A survey boat's sonar hangs in an open well through the hull. This part closes the well from above and holds sonar, sound-speed probe and inertial unit in fixed relation.

Datum: the well's centre, on its rim. Positions are (forward, port), in mm.
- Well 204 x 160, corners 20; flat rim 24 wide around it.
- Rim: M6 holes at (±116, ±55) and (0, ±94); 5 mm dowels at (±116, 0).
- Sonar, below: top 92 x 78 mm, centred at (-28, 0), M6 holes 35 fore and aft and 28 to each side; a 22 mm plug comes up in the middle.
- Probe, below: M16 stem at (-50, -66); its 24 mm collar seals against the plate with its own O-ring.
- Inertial unit, above: M4 screws at (37, ±45.5) and (87, ±45.5), over the water.
- Instruments up to 15 kg, slams of 5 g: 736 N.
- Splashing salt water beneath; it must come off and return to the same place.
- 120 a year.

Sonar and inertial unit must not move against each other, so both are screwed to one 10 mm plate of 6061-T6. As a strip across the well, 736 x 160 / 4 = 29 N m over 3,000 mm³, with the plug's hole taken out, is 10 MPa. The thickness serves stiffness, and depth for blind holes.

The four M4 holes of the inertial unit lie over the water. They are drilled 7.8 mm deep at full diameter, so none is a leak path.

Two grooves, 4 x 2.3 mm, are milled in the underside for 3 mm O-rings, which are squeezed by 23%. One runs 6.5 mm outside the well's edge and inside screws and dowels. The other encloses the sonar's screws and plug, so those holes need no seals of their own.

The screws have 6.6 mm holes, with 0.6 mm of clearance; only the dowels, in 5.05 mm holes, bring the plate back to its place. The outline is laser-cut. Anodising protects it, with masks where fits matter.

The model, in CadQuery:

```python
"""Sonar plate."""

import cadquery as cq

CLEAR = {2: 2.4, 3: 3.4, 4: 4.5, 5: 5.5, 6: 6.6, 8: 9}  # clearance holes
STEM_HOLE = 16.5
GROOVE_W = 4
GROOVE_DEPTH = 2.3
WELL_X = 570
WELL_L = 204
WELL_W = 160
WELL_R = 20
WELL_FLANGE = 24
WELL_SCREWS = [(x, y) for x in (-116, 116) for y in (-55, 55)] + [(0, -94), (0, 94)]
WELL_DOWELS = [(-116, 0), (116, 0)]
DOWEL = 5
LID_T = 10
IMU_TAP = 6.6
IMU_DRILL = 7.8
SONAR_NECK = -28
SONAR_PLUG = 22
SONAR_SCREWS = [(SONAR_NECK + x, y) for x in (-35, 35) for y in (-28, 28)]
PROBE_AT = (-50, -66)
UNIT_EAR = 11
IMU_X = 632 - WELL_X
IMU_L = 80  # athwartships
IMU_W = 70
IMU_HOLES = [(IMU_X + x, y) for x in (10 - IMU_W / 2, IMU_W / 2 - 10) for y in (-(IMU_L + UNIT_EAR) / 2, (IMU_L + UNIT_EAR) / 2)]


def oblong(length, width, r, tall):
    return cq.Workplane("XY").box(length, width, tall, centered=(True, True, False)).edges("|Z").fillet(r)


def well_oblong(grow, tall):
    return oblong(WELL_L + 2 * grow, WELL_W + 2 * grow, WELL_R + grow, tall)


def neck_oblong(grow, tall):
    return oblong(84 + 2 * grow, 70 + 2 * grow, 8 + grow, tall).translate((SONAR_NECK, 0, 0))


# Inside the plate's screws and dowels.
well_seal = well_oblong(6.5 + GROOVE_W / 2, GROOVE_DEPTH).cut(well_oblong(6.5 - GROOVE_W / 2, GROOVE_DEPTH))

# Outside the sonar's plug and screws.
neck_seal = neck_oblong(GROOVE_W / 2, GROOVE_DEPTH).cut(neck_oblong(-GROOVE_W / 2, GROOVE_DEPTH))

plate = (
    well_oblong(WELL_FLANGE, LID_T)
    .faces(">Z")
    .workplane(origin=(0, 0, LID_T))
    .pushPoints(WELL_SCREWS + SONAR_SCREWS)
    .hole(CLEAR[6])
    .pushPoints(WELL_DOWELS)
    .hole(DOWEL + 0.05)
    .pushPoints([(SONAR_NECK, 0)])
    .hole(SONAR_PLUG + 1)
    .pushPoints([PROBE_AT])
    .hole(STEM_HOLE)
    .pushPoints(IMU_HOLES)
    .hole(4, IMU_TAP)  # M4, blind over the water
    .pushPoints(IMU_HOLES)
    .hole(3.3, IMU_DRILL)
    .cut(well_seal)
    .cut(neck_seal)
)

result = plate
```
